A quadcopter shows its battery charge through eleven glowing dashes on its back, lit from four lamps on a circuit board about 34 mm below. This part carries the light up into the dashes and closes their slots against dust.
With the craft's centre as datum, the slots are 2.1 × 4.5 mm, long side along y. Four lie at each of x = ±5.2, from y = −3 at a pitch of 7.7; three lie at x = 0, from y = 0.85 at the same pitch. The back is 1.3 mm thick and falls about 0.76 mm toward the last slots. From its inside hang two pegs of 2 mm, at y = −8 and 23.5, with shoulders 3.4 mm below the outer surface at the centre. A button's flange ends at y = −15. Make 50,000 a year, for outdoor use.

Eleven separate light pipes would be eleven pieces to place, so I join them on one plate. It is moulded in white polycarbonate, which scatters the light and makes all the dashes glow alike.

The plate is 15.4 × 37.5 mm and 1.2 mm thick, and ends at y = −11, clear of the button. It lies against the pegs' shoulders and is glued there, since its holes are loose on the pegs. One peg hole is round, at 2.08 mm. The other is a slot 2.8 mm long, so that shrinkage over the 31.5 mm between the pegs can't stop it going on.

The pips are 1.8 × 4.2 mm at their tips, which leaves 0.15 mm all round in the slots. That keeps out grit, but fine dust gets past, for the plate lies up to 2.1 mm below the back's inside and seals nothing. So the part as drawn misses the need to close the slots against dust. They taper by 1 degree for the mould. In the middle they rise 3.4 mm from the plate, level with the back's surface. Toward the far end they get shorter, by 0.6 mm at the last pair, to follow the curve of the back. The back falls a little more than that, so the last pair stand about 0.15 mm proud at their middle. To keep out dust, the pips must end level with the back, and a clear self-adhesive film must be stuck over all eleven dashes from outside.

The part in build123d (millimetres):

```python
"""Level guide. x and y count from the craft's centre, z from the plate's underside, which lies 4.6 mm (CROWN - GUIDE_Z) below the back's outer surface at the centre."""

import math
from build123d import *

DRAFT = 0.7
WAIST = 57
NECK = 142
DOME = (0.42, 0.8, 0.92, 0.52)
BACK_ROWS = ((0, WAIST, 29, DOME), (70, 24, 25, DOME), (94, 22, 19, DOME), (120, 14.5, 15, DOME), (NECK, 14, 12, DOME))
CROWN = BACK_ROWS[0][2]
PIP_PITCH, PIP_ROW, PIP_FIRST, PIP_LONG, PIP_WIDE = 7.7, 5.2, -3, 4.2, 1.8
PIPS = [(x, PIP_FIRST + PIP_PITCH * (k + (x == 0) / 2)) for x in (-PIP_ROW, 0, PIP_ROW) for k in range(3 if x == 0 else 4)]
GUIDE_Z, GUIDE_THICK, GUIDE_PEGS, PEG = 24.4, 1.2, (-8, 23.5), 2


def tan(degrees):
    return math.tan(math.radians(degrees))


def post(x, y, d, root, tip, draft=DRAFT):
    """A round post or core pin along z, d across at its tip."""
    high = abs(tip - root)
    plane = Plane((x, y, root), x_dir=(1, 0, 0), z_dir=(0, 0, tip - root))
    return Solid.make_cone(d / 2 + high * tan(draft), d / 2, high, plane) if draft else Solid.make_cylinder(d / 2, high, plane)


def pad(x, y, long, wide, r, root, tip, draft=DRAFT):
    """A rib, pad or pocket along z, long by wide at its tip, with corners of radius r."""
    grow = abs(tip - root) * tan(draft)
    long, wide, radius = long + 2 * grow, wide + 2 * grow, r + grow
    with BuildPart() as part:
        with BuildSketch(Plane((x, y, root))):
            if 2 * radius > min(long, wide) - 1e-6:
                SlotOverall(max(long, wide), min(long, wide), rotation=90 * (wide > long))
            elif r:
                RectangleRounded(long, wide, radius)
            else:
                Rectangle(long, wide)
        face, way = part.pending_faces[0], Vector(0, 0, tip - root)
        add(Solid.extrude_taper(face if tip > root else -face, way, draft) if draft else Solid.extrude(face, way))
    return part.part.solid()


# Its eleven dashes glow together, by as many of the circuit board's four lamps as the charge allows
with BuildPart() as guide:
    add(pad(0, sum(GUIDE_PEGS) / 2, 2 * PIP_ROW + 5, GUIDE_PEGS[1] - GUIDE_PEGS[0] + 6, 4, 0, GUIDE_THICK, 0))
    add([pad(x, y, PIP_WIDE, PIP_LONG, PIP_WIDE, GUIDE_THICK, CROWN - GUIDE_Z - 0.0015 * y * y, 1) for x, y in PIPS])
    add([post(0, GUIDE_PEGS[0], PEG + 0.08, -1, GUIDE_THICK + 1, 0), pad(0, GUIDE_PEGS[1], PEG + 0.08, PEG + 0.8, PEG, -1, GUIDE_THICK + 1, 0)], mode=Mode.SUBTRACT)

result = guide.part
```
